- Movable flap in a seed meter. It stops rice from leaking down behind the pocket wheel, yet gives way when a grain jams.
- Datum: the wheel's axis; y aft, z up.
- Wheel: 60 mm across, 22 wide, nine pockets at 40°, with 2 mm vanes between them. It is driven with 20 N at the rim. The chamber is 23 wide.
- Pivot: a fixed 3 mm pin at y = 36, z = -23, parallel to the wheel's axis.
- Spring: 5 mm outside, 0.5 wire, 12 long as fitted, 2.4 N. It pushes forward, 14 above the pin, from a seat 14 behind the pin.
- Stops in the chamber: a wall 2 behind the pin, from 5 to 10 below it, and another that allows 10° of swing.
- Dry, abrasive seed dust. Ten meters per aircraft, 200 a year.

To seal, the flap must always face at least one vane. Its shoe is hollowed to a 31 mm radius, 1 mm off the wheel, and spans about 40° of it. A pocket's mouth takes up 36°, so no pocket opens to both sides at once.

It is 22 mm wide, which leaves 0.5 mm to each wall of the chamber. An 8 mm hub with a 3.4 mm hole turns freely on the pin, even with dust in it. A 3.4 mm peg on the back holds the spring's end, 14 mm above the pin.

The spring's torque is 2.4 N x 14 mm = 34 N mm, so a wedged grain pushes the shoe away before the wheel stalls. At 10° its upper end has moved over 4 mm, more than a rice grain's thickness. A short tail below the hub meets the chamber's wall and keeps the shoe from being pressed on the wheel.

The hollowed shape is printed in PA12, which slides well on the steel pin.

The part in CadQuery (millimetres):

```python
"""Baffle. The sprung flap behind the wheel, about its pivot. Its shoe covers a whole pocket; its tail is the stop."""

import cadquery as cq

WHEEL_Y = -22
WHEEL_Z = -305
WHEEL_D = 60
WHEEL_W = 22
BAFFLE_AT = (14, -328)
BAFFLE_ARM = 14

wheel = (WHEEL_Y - BAFFLE_AT[0], WHEEL_Z - BAFFLE_AT[1])

flap = (
    cq.Workplane("YZ")
    .polyline([(-2, -8), (2, -8), (2, 22), (0, 25), (-11, 25), (-11, 3), (-2, 0)])
    .close()
    .extrude(WHEEL_W)
)
wheel_room = cq.Workplane("YZ").center(*wheel).circle((WHEEL_D + 2) / 2).extrude(WHEEL_W)
hub = cq.Workplane("YZ").circle(8 / 2).extrude(WHEEL_W)
bore = cq.Workplane("YZ").circle(3.4 / 2).extrude(WHEEL_W)
peg = cq.Workplane("XZ", origin=(WHEEL_W / 2, 2, BAFFLE_ARM)).circle(3.4 / 2).extrude(-5)

result = flap.cut(wheel_room).union(hub).cut(bore).union(peg)
```
